This lid keeps rain off the batteries on top of a drone and opens to change them. Datum: the aircraft's centre, level with the lid's rim when shut; x right as seen from the front, y aft, z up.

- It surrounds a hatch reaching x = ±112 and y = −154 to 160. A foam gasket under the rim will be cut to suit.
- Batteries and straps fill x = ±95, y = ±100, up to z = 38.
- It clears screw heads 5.7 mm across at (±66, ±180), (±138, ±140) and (±160, ±41), and a mast foot outside x = −138 at y = 103.
- Two rear hinges need flat ground and M3 holes at x = ±22 and ±42, z = 12.4.
- A front latch plate needs M3 holes at x = ±5.5, z = 17, and pulls with up to 300 N.
- It lives outdoors in sun and rain. 80 a year.

A large, thin shell at 80 a year suits vacuum forming, which needs only one raised tool. ASA stands sunlight well. Over a raised tool the sheet touches the crown first and stays thickest there, while the walls stretch. A sheet that left only 1.6 mm on the crown would leave the walls, where the latch and hinges pull, at least 16% under the 1.9 mm that they are given. So 1.9 mm is the least thickness anywhere, and the program draws the whole shell at that.

The sheet is 4 mm thick. The rim encloses about 93,000 mm², and the shell's surface is about 139,000 mm². If the flat crown's 30,000 mm² keeps all of its 4 mm, the rest comes to 4 × 63,000 / 109,000 = 2.3 mm on average; 3 mm sheet would leave 1.7 mm. The walls stretch most, so the order also sets 1.9 mm as the least, at the six holes and everywhere else. The tool shapes the inside, so the extra thickness lies outside; it brings the lid to about 0.4 kg.

All walls lean 5° so that the shell leaves the tool, and outer edges are rounded to 3.5 mm so that the sheet doesn't thin sharply there. As drawn, the rim reaches x = ±144 and y = ±176. Its front corners pass the nearest screw heads by 0.7 mm; walls of 2.3 mm would leave 0.3 mm. The rim narrows toward the rear to pass the mast foot.

The crown stands 78 mm above the rim, well clear of the straps. Sloping facets fall from it to the sides, front and rear. A channel 7 mm deep breaks up the flat crown, which stiffens it, and opens to the rear so that water runs off.

The front and rear walls are flat where the latch plate and hinges sit. Their six holes are drilled after trimming.

CAD program (CadQuery, mm):

```python
"""Cover."""

import math
import cadquery as cq

FLOOR_Z = 362  # underside of the floor plate
PLATE = 2  # floor and top plate
WALL_H = 122  # between them
BAY_Z = FLOOR_Z + PLATE
RIM_Z = BAY_Z + WALL_H
TOP_Z = RIM_Z + PLATE
CLEAR = {2: 2.4, 2.5: 2.9, 3: 3.4, 4: 4.5, 5: 5.5}
COVER_OUTLINE = [(31, -168), (41, -176), (97, -176), (144, -129), (144, 0), (135, 40), (129, 135), (92, 176)]  # right half
GASKET_T = 4
GASKET_SQUEEZE = 1.3
COVER_Z = TOP_Z + GASKET_T - GASKET_SQUEEZE
COVER_H, COVER_WALL, COVER_DRAFT, COVER_ROUND = 78, 1.9, 5, 3.5  # the wall is the least that forming may leave of the 4 mm sheet
CROWN_X, CROWN_FRONT, CROWN_REAR = 75, -90, 110  # the flat top
SIDE_SLOPE, FRONT_SLOPE, REAR_SLOPE = 39, 28, 33
CHANNEL_W, CHANNEL_DEPTH, CHANNEL_Y = 38, 7, 28  # half width
SCOOP_DEPTH, SCOOP_Y = 10, 42  # sunken facets at the rear corners
HINGE_X = (-32, 32)
HINGE_RISE = 4.5
HINGE_HOLES = (-10, 10)
HINGE_BACK = 11
BEDDING = 0.1  # sealant under the hinges and the catch plate
KEEPER_H = 17
KEEPER_HOLES = (-5.5, 5.5)
UP = (0, 0, 1)
LEFT = (0, 1, 0)
RIGHT = (0, -1, 0)


def both_halves(half):
    return [*half, *[(-x, y) for x, y in reversed(half)]]


HINGE_Y = COVER_OUTLINE[-1][1] + (HINGE_RISE + BEDDING) / math.cos(math.radians(COVER_DRAFT)) - (TOP_Z + HINGE_RISE - COVER_Z) * math.tan(math.radians(COVER_DRAFT))
LEAVES = [cq.Location((x, HINGE_Y, TOP_Z + HINGE_RISE - COVER_Z), (1, 0, 0), COVER_DRAFT) for x in HINGE_X]
KEEPER = cq.Location((0, COVER_OUTLINE[0][1], 0), (1, 0, 0), -COVER_DRAFT) * cq.Location(cq.Plane((0, -BEDDING, KEEPER_H), UP, RIGHT))


def slope(at, way, degrees):
    """A plane through at that falls toward way."""
    tilt = math.radians(degrees)
    return cq.Plane(at, normal=cq.Vector(way) * math.sin(tilt) + cq.Vector(UP) * math.cos(tilt))


def lowered(plane, sink):
    return cq.Plane(plane.origin - plane.zDir * sink, plane.xDir, plane.zDir)


def above(plane):
    """Everything on the upper side of a plane."""
    return cq.Workplane(plane).rect(2000, 2000).extrude(1000)


def hollow_above(planes, sink):
    """The room above all of these planes, each lowered by sink."""
    room = cq.Workplane("XY").box(600, 600, 300)
    for plane in planes:
        room = room.intersect(above(lowered(plane, sink)))
    return room


def cover_form(inset=0.0, skirt=0.0):
    """The faceted body of the cover; with inset, the tool that it is formed over."""
    crown = cq.Plane((0, 0, COVER_H))
    flanks = [slope((side * CROWN_X, 0, COVER_H), (side, 0, 0), SIDE_SLOPE) for side in (-1, 1)]
    profile = cq.Workplane("XY", origin=(0, 0, -skirt)).polyline(both_halves(COVER_OUTLINE)).close()
    grow = skirt * math.tan(math.radians(COVER_DRAFT)) - inset
    if grow:
        profile = profile.offset2D(grow, "intersection")
    form = profile.extrude(COVER_H + skirt, taper=COVER_DRAFT)

    for plane in (*flanks, slope((0, CROWN_FRONT, COVER_H), RIGHT, FRONT_SLOPE), slope((0, CROWN_REAR, COVER_H), LEFT, REAR_SLOPE), *[crown] * bool(inset)):
        form = form.cut(above(lowered(plane, inset)))

    form = form.cut(hollow_above([lowered(crown, CHANNEL_DEPTH), slope((0, CHANNEL_Y, COVER_H), LEFT, 25), *[slope((side * CHANNEL_W, 0, COVER_H), (-side, 0, 0), 42) for side in (-1, 1)]], inset))
    for side, flank in zip((-1, 1), flanks):
        ramp = cq.Plane((side * CROWN_X, SCOOP_Y, COVER_H), normal=flank.zDir + cq.Vector(0, 0.4, 0))
        form = form.cut(hollow_above([lowered(flank, SCOOP_DEPTH), ramp, slope((side * (CROWN_X + 8), 0, COVER_H - 6), (side, 0, 0), 68)], inset))

    return form.edges().filter(lambda edge: edge.BoundingBox().zmax > 1).fillet(COVER_ROUND - inset)


cover = cover_form().cut(cover_form(COVER_WALL, 1))

keeper_holes = (
    cq.Workplane(cq.Plane(KEEPER * cq.Location((0, 0, 1))))
    .pushPoints([(0, y) for y in KEEPER_HOLES])
    .circle(CLEAR[3] / 2)
    .extrude(-5)
)
cover = cover.cut(keeper_holes)

for leaf in LEAVES:
    back = leaf * cq.Location(cq.Plane((0, 1 - HINGE_RISE, HINGE_BACK), (1, 0, 0), RIGHT))
    hinge_holes = (
        cq.Workplane(cq.Plane(back))
        .pushPoints([(x, 0) for x in HINGE_HOLES])
        .circle(CLEAR[3] / 2)
        .extrude(5)
    )
    cover = cover.cut(hinge_holes)

result = cover
```
